Behind a mowing deck hangs a 4 mm rubber flap, 430 mm wide, that stops stones and trails on the ground at low cuts; it needs a mount on the deck's steel rear wall. The wall is upright, reaches from 3 to 72 mm below the deck's top face, is flat over the middle 360 mm and then curves away forward at 110 mm radius. The flap must slope out 27 degrees from the wall and end about 115 mm below the top face. It is 96 mm long, with holes for M6 bolts 16 mm below its upper edge at 65 and 195 mm either side of the middle, and a 22 mm wide strip centred on them clamps it. Nobody can reach behind the mount with a spanner; 800 a year.

One fold does the job: an upright leg lies on the wall and a second leg holds the flap at 27 degrees. The bend sits 26 mm below the deck's top face, which puts the flap's end where it is wanted. The upright leg is 22 mm, so it ends 4 mm under the top face and leaves an edge to weld.

The sloping leg is 36 mm long. The clamping strip covers 9 to 31 mm from the bend, so the rubber is backed over the strip's full width.

With no access behind, the four holes are tapped M6. That decides the 4 mm S235, which gives four turns of thread; 2 mm would give two.

The lip is as wide as the flap, 430 mm. Its last 35 mm at each end stand off the curving wall by up to 6 mm, which the 4 mm section carries unsupported.

The model, in CadQuery:

```python
"""Flap lip. The flap lies on z = 0 and hangs toward +x; the other leg lies on the skirt."""

import cadquery as cq
from math import cos, radians, sin, tan

BEAM_T = 4
FLAP_W = 430
FLAP_LEAN = 27
FLAP_LIP = (22, 36)
FLAP_BOLTS = [(20, y) for y in (-195, -65, 65, 195)]


def polar(r, angle, x=0, y=0):
    return x + r * cos(radians(angle)), y + r * sin(radians(angle))


tip = polar(FLAP_LIP[0], 180 - FLAP_LEAN)
back_tip = polar(BEAM_T, 270 - FLAP_LEAN, *tip)
back_bend = (-BEAM_T * tan(radians(FLAP_LEAN / 2)), -BEAM_T)

lip = (
    cq.Workplane("XZ")
    .polyline([tip, (0, 0), (FLAP_LIP[1], 0), (FLAP_LIP[1], -BEAM_T), back_bend, back_tip])
    .close()
    .extrude(FLAP_W / 2, both=True)
)

# inside and outside of the bend
lip = lip.edges(cq.selectors.NearestToPointSelector((0, 0, 0))).fillet(BEAM_T)
lip = lip.edges(
    cq.selectors.NearestToPointSelector((back_bend[0], 0, back_bend[1]))
).fillet(2 * BEAM_T)

lip = lip.copyWorkplane(cq.Workplane("XY")).pushPoints(FLAP_BOLTS).hole(6)  # tapped M6

result = lip
```
